The sole of a two-legged robot that weighs 7.8 N with its load and at times stands on one foot, on smooth indoor floors; the same piece must serve left and right, 1,000 a year. The ankle's roll axis runs fore and aft 14.4 mm above the sole's upper face, and measured from the point below it, the ankle's holder has M3 threads 5 mm inward and 25 mm outward, each 5 mm ahead and behind, while the other ankle is 70 mm inward. In one-foot stance the weight falls up to 9 mm inward of the axis; to push off, the foot tips 37° onto its outer edge, which must then reach 40 mm below the axis, and nothing may stand out underneath.

Push-off sets the outer edge. With a 2 mm plate the axis is 16.4 mm above the floor, and an edge 45 mm out reaches 45 sin 37° + 16.4 cos 37° = 40 mm. The inner edge, 15 mm from the axis, keeps the weight 6 mm inside the sole.

That makes a plate 60 mm wide, centred 15 mm outboard of the ankle. It is symmetrical about its own centre line and has eight screw holes, of which each foot uses four, so one piece serves both sides.

It runs 60 mm ahead of the ankle and 45 mm behind. The whole weight on the toe bends the section through the large holes 20 mm ahead of the ankle, 30 mm wide, to 6 x 7.8 x 40 / (30 x 2²) = 16 MPa, low for 5052-H32.

The outline and six 15 mm holes, which save about 6 g, are laser-cut. The screw holes are countersunk to 5.7 mm for small M3 heads, which leaves 0.75 mm of straight hole.

CAD program (build123d, mm):

```python
"""Foot. x = 0 lies under the ankle, with the toe toward -x; y = 0 is the plate's centre line, 15 mm outboard of the ankle; z = 0 is the face on the floor."""

from build123d import *

SHEET = 2
WEB_PITCH = 10  # side of each square of four screw holes
M3_CLEAR = 3.2
FOOT_TOE, FOOT_HEEL, FOOT_W, FOOT_R = 60, 45, 60, 10
FOOT_ROW = 15  # rows of holes from the centre line; the ankle stands over the inner row
FOOT_HOLE_D, FOOT_HOLES = 15, (-45, -20, 30)
FOOT_EYE_D, FOOT_SPARE_X = 7, 23.5
SINK_D = 5.7  # for small M3 heads, as an ISO 7046 countersink would leave too little of the sheet
SQUARE = [(i * WEB_PITCH / 2, j * WEB_PITCH / 2) for i in (-1, 1) for j in (-1, 1)]
FOOT_SCREW_HOLES = [(x, y + row) for row in (-FOOT_ROW, FOOT_ROW) for x, y in SQUARE]

with BuildPart() as foot:
    with BuildSketch():
        with Locations(((FOOT_HEEL - FOOT_TOE) / 2, 0)):
            RectangleRounded(FOOT_TOE + FOOT_HEEL, FOOT_W, FOOT_R)
        with Locations((0, -FOOT_ROW), (0, FOOT_ROW)):
            Circle(FOOT_EYE_D / 2, mode=Mode.SUBTRACT)
            with Locations(*[(x, 0) for x in FOOT_HOLES]):
                Circle(FOOT_HOLE_D / 2, mode=Mode.SUBTRACT)
        with Locations((FOOT_SPARE_X, 0)):
            Circle(M3_CLEAR / 2, mode=Mode.SUBTRACT)
    extrude(amount=SHEET)
    with Locations(*[Pos(x, y) * Rot(180, 0, 0) for x, y in FOOT_SCREW_HOLES]):
        CounterSinkHole(M3_CLEAR / 2, SINK_D / 2, SHEET, 90)

result = foot.part
```
